We need the horizontal rails that carry the doors of a machine enclosure, 160 a year. Each rail sits between two upright posts of 40 mm slot profile, whose facing sides are 920 mm apart. The posts' slots are 8.2 mm wide, and each post has a 6.5 mm tool hole on the rail's axis.

Measure from the rail's middle and its outer face. Door pivots stand at 437.5 mm to each side, 11 mm behind the face, in plastic bushes with an 8 mm body 10 mm long. One leaf also has a 5 mm spring bolt, 50 mm from the middle and at the same depth. Some rails have doors both above and below.

A leaf weighs at most 7 kg. Catches, panels and a cabinet floor must also fix to the rail, at places settled during assembly. Openings are laid out for a rail 40 mm high and deep.

Things must fix to this rail wherever assembly puts them, so it is 40 mm slot profile in 6063, sawn to 920 mm. Plain tube would need a threaded insert at every place.

The core bore of 6.8 mm is already the tapping size for M8, so each end is simply tapped 20 mm deep. The end screws' heads slide in the posts' slots and are tightened through the tool holes.

The bush holes are 8 mm, at 437.5 mm each side and 11 mm behind the face. They go right through, so one rail serves the doors above and below it. A leaf's 70 N acts only 22.5 mm from the rail's end and hardly bends it.

The bolt holes are 6.5 mm for a 5 mm pin, which leaves 0.75 mm all round for a door that hangs slightly off. There is one on each side of the middle although a leaf uses only one, so the rail can be fitted either way round.

The model, in CadQuery:

```python
"""Door rail. It lies along z, with the origin in the middle of its length and section; y is up, and the outer face is at x = -20."""

import cadquery as cq

BOTH = (1, -1)
BODY = 1000
CELL, SLOT_W, LIP, CORE_BORE = 40, 8.2, 4.3, 6.8
SLOT = ((SLOT_W / 2, 0), (SLOT_W / 2, LIP), (10.5, LIP), (10.5, 7.5), (5.5, 12.5))  # half width, depth
END_TAP = 20
SPAN = BODY - 2 * CELL
DOOR_GAP = 2.5
PIVOT_IN, PIVOT_DEEP = 20, 11  # from the hinge edge and from the face
BUSH_D = 8
BOLT_X = 50
BOLT_HOLE = 6.5


def slot_profile(length):
    """A one-cell slot profile, centred on the origin."""
    slot = (
        cq.Workplane("XY", origin=(0, -CELL / 2, 0))
        .polyline([*SLOT, *[(-a, b) for a, b in reversed(SLOT)]])
        .close()
        .extrude(length / 2, both=True)
    )
    corners = (
        cq.Workplane("XY")
        .rarray(CELL - 9, CELL - 9, 2, 2)
        .rect(5, 5)
        .extrude(length / 2, both=True)
        .edges("|Z")
        .fillet(1)
    )
    core = cq.Workplane("XY").circle(CORE_BORE / 2).extrude(length / 2, both=True)

    profile = cq.Workplane("XY").box(CELL, CELL, length).edges("|Z").fillet(2)
    for angle in (0, 90, 180, 270):
        profile = profile.cut(slot.rotate((0, 0, 0), (0, 0, 1), angle))
    return profile.cut(core).cut(corners)


def pivot_x(span):
    return span / 2 - DOOR_GAP - PIVOT_IN


def make_rail():
    rail = slot_profile(SPAN)
    for z, way in ((-SPAN / 2, 1), (SPAN / 2, -1)):
        rail = rail.cut(cq.Workplane("XY", origin=(0, 0, z)).circle(8 / 2).extrude(way * END_TAP))
    return rail


DOOR_RAIL_HOLES = ((BUSH_D, pivot_x(SPAN)), (BOLT_HOLE, BOLT_X))

rail = make_rail()
for d, x in DOOR_RAIL_HOLES:
    rail = rail.cut(
        cq.Workplane("XZ", origin=(PIVOT_DEEP - CELL / 2, CELL / 2, 0))
        .pushPoints([(0, s * x) for s in BOTH])
        .circle(d / 2)
        .extrude(CELL)
    )

result = rail
```
